One crank in each walking robot turns the gearbox's 0.2 N m into the motion of all six legs, at 72 rpm in both directions. Its datum is the output shaft, whose knurled end is 3.2 mm across with a shoulder behind it; a crank pin with a 2.4 mm knurled seat must sit 10.5 mm away, parallel to the shaft, and takes 19 N, or more near the linkage's dead points, about 5 mm in front of the crank; its 4 mm head bears on the crank's rear face, and a nut at its tip clamps it square through washers and bushes. A bearing bush ends 0.1 mm behind the crank's rear face, and a link sweeps across the shaft's end at every turn, 0.65 mm ahead of the front face, so nothing there may stand proud; 20,000 a year.

The tight place is the front face. An ordinary rivet head 0.7 mm high would strike the link, so the shaft's end has to finish flush. I give its hole a 90 degree countersink, 4.2 mm across, which the riveted end fills. It is 0.525 mm deep and leaves 0.675 mm of straight hole for the knurl.

At 1.6 mm radius, 0.2 N m is 125 N round that knurl. Steel holds it with more margin than aluminium would, so the crank is blanked from 1.2 mm DC01 and nickel-plated. A 3.2 mm hole, the same as the knurl, would give it no bite and leave the torque to the riveted end alone. The shaft's hole is therefore 3.15 mm, so that the knurl is pressed in with 0.05 mm, like the pin's. The hole and countersink are made at the first station, the outline at the second.

The outline is a belt round two circles: 6 mm radius at the shaft, where the torque enters, and 3.5 mm at the pin. The pin's hole is 2.35 mm, a press fit for the 2.4 mm knurl, with 2.3 mm of metal round it.

CAD program (build123d, mm):

```python
"""Crank."""

import math
from build123d import *

T = 1.2  # plates and links
THROW = 10.5
CRANK_SEAT_D = 3.2
CRANK_HUB_R = 6
CRANK_SINK_D = 4.2  # a countersink of 90 degrees takes the output shaft's riveted end, over which the stride link passes
CRANK_PIN_SEAT = 2.4


def polar(centre, radius, angle):
    return centre[0] + radius * math.cos(math.radians(angle)), centre[1] + radius * math.sin(math.radians(angle))


def heading(a, b):
    return math.degrees(math.atan2(b[1] - a[1], b[0] - a[0]))


def belt(*circles):
    """The face inside a belt that runs anticlockwise round circles (x, y, r); r < 0 is a hollow, r = 0 a corner."""
    pairs = list(zip(circles, circles[1:] + circles[:1]))
    normals = [heading(a, b) - math.degrees(math.acos((a[2] - b[2]) / math.dist(a[:2], b[:2]))) for a, b in pairs]
    edges = []
    for (a, b), normal, following in zip(pairs, normals, normals[1:] + normals[:1]):
        start, end = polar(a, a[2], normal), polar(b, b[2], normal)
        edges.append(Edge.make_line(start, end))
        if b[2]:
            sweep = (following - normal) % 360 - 360 * (b[2] < 0)
            edges.append(Edge.make_three_point_arc(end, polar(b, b[2], normal + sweep / 2), polar(b, b[2], following)))
    return Face(Wire(edges))


with BuildPart() as crank:
    with BuildSketch():
        add(belt((0, 0, CRANK_HUB_R), (THROW, 0, 3.5)))
        with Locations((THROW, 0)):
            Circle((CRANK_PIN_SEAT - 0.05) / 2, mode=Mode.SUBTRACT)
    extrude(amount=T)
    with Locations((0, 0, T)):
        CounterSinkHole((CRANK_SEAT_D - 0.05) / 2, CRANK_SINK_D / 2, counter_sink_angle=90)

result = crank.part
```
